In a drone's two-axis camera mount, this part joins the roll motor behind the camera head to the pitch motor at its left side. The two axes cross at right angles, and that point is the datum. The roll motor's rotor faces forward 41.5 mm behind it, with a spigot 10.4 mm across and 1.5 mm long and three M2 screws coming forward on a 19 mm circle, one of them at the far right. The pitch motor's housing, 34 mm across, faces left 26.5 mm from the datum, with three M2 threads on a 29.5 mm circle, one straight ahead, and a wire pocket 25 mm across that must stay reachable. The head sweeps a 37 mm radius about the pitch axis; head and pitch motor weigh about 150 g and pull with 3.5 N at full thrust. Volume is 3,000 a year.

Both motor faces are flat and at right angles, so one strip of sheet with one bend joins them. At 3,000 a year, laser cutting and a press brake save a stamping die.

I take aluminium 5052, 2.5 mm thick. Its front face then lies 39 mm behind the datum, 2 mm clear of the head's sweep. The strap is 18 mm wide. Full thrust twists its back leg with 3.5 N × 40 mm = 0.14 N m, which is only about 4 MPa. The bend has an inside radius of 12 mm.

At the roll motor's end, a 10.5 mm hole centres the link on the spigot, and three M2 threads round it take the screws. They are drilled and tapped after bending. The pitch motor's end has three 2.2 mm clearance holes and a 22 mm opening, through which the wire pocket stays reachable.

The part in CadQuery (millimetres):

```python
"""Roll link.

The two motor axes cross at (0, -164.5, 70.5); -y is ahead, +x is left and +z is up.
"""

import math
import cadquery as cq

HEAD_X, HEAD_Y, GIMBAL_Z = -11, -168, 70.5
PITCH_BACK = 3.5  # the pitch axis lies where the head balances
PITCH_Y = HEAD_Y + PITCH_BACK
HEAD_PAD_X = 21
CUP_PCD = 19
CUP_SEAT_D = 10.5
HOUSING_D = 34
HOUSING_TO = 16.5
HOUSING_PCD = 29.5
HOUSING_SCREWS = (60, 180, 300)
LINK_T, LINK_W, LINK_R, LINK_OPENING, ROLL_Y = 2.5, 18, 12, 22, -123  # the link's back
LINK_ROLL_D = 26


def sin(degrees):
    return math.sin(math.radians(degrees))


def cos(degrees):
    return math.cos(math.radians(degrees))


def around(radius, angles):
    return [(radius * cos(a), radius * sin(a)) for a in angles]


CUP_SCREWS = around(CUP_PCD / 2, (30, 150, 270))
STATOR_SCREWS = around(HOUSING_PCD / 2, HOUSING_SCREWS)


def make_roll_link():
    """From the roll motor's cup round the head's corner to the pitch motor's housing."""
    side_x, back_y = HEAD_X + HEAD_PAD_X + HOUSING_TO, ROLL_Y - LINK_T
    side = cq.Plane(origin=(side_x, PITCH_Y, GIMBAL_Z), xDir=(0, 1, 0), normal=(1, 0, 0))
    back = cq.Plane(origin=(0, back_y, GIMBAL_Z), xDir=(1, 0, 0), normal=(0, 1, 0))
    x, y = side_x - LINK_R, back_y - LINK_R

    side_end = link_end(y - PITCH_Y, HOUSING_D + 1, LINK_OPENING, STATOR_SCREWS, 2.2)
    back_end = link_end(x, LINK_ROLL_D, CUP_SEAT_D, [(v, -u) for u, v in CUP_SCREWS], 2)
    bend = (
        cq.Workplane("XZ", origin=(x, y, GIMBAL_Z))
        .moveTo(LINK_R + LINK_T / 2, 0)
        .rect(LINK_T, LINK_W)
        .revolve(90, (0, 0, 0), (0, 1, 0))
    )
    return bend.union(side_end.val().moved(cq.Location(side))).union(
        back_end.val().moved(cq.Location(back))
    )


def link_end(reach, d, opening, screws, screw_d):
    """One flat end of the roll link: a disc, and the strap that runs along x to the bend."""
    strap = cq.Workplane("XY").box(reach, LINK_W, LINK_T, centered=(False, True, False))
    return (
        cq.Workplane("XY")
        .circle(d / 2)
        .extrude(LINK_T)
        .union(strap)
        .edges("|Z and (not >X)")
        .fillet(6)
        .pushPoints([(0, 0)])
        .circle(opening / 2)
        .cutThruAll()
        .pushPoints(screws)
        .circle(screw_d / 2)
        .cutThruAll()
    )


result = make_roll_link()
```
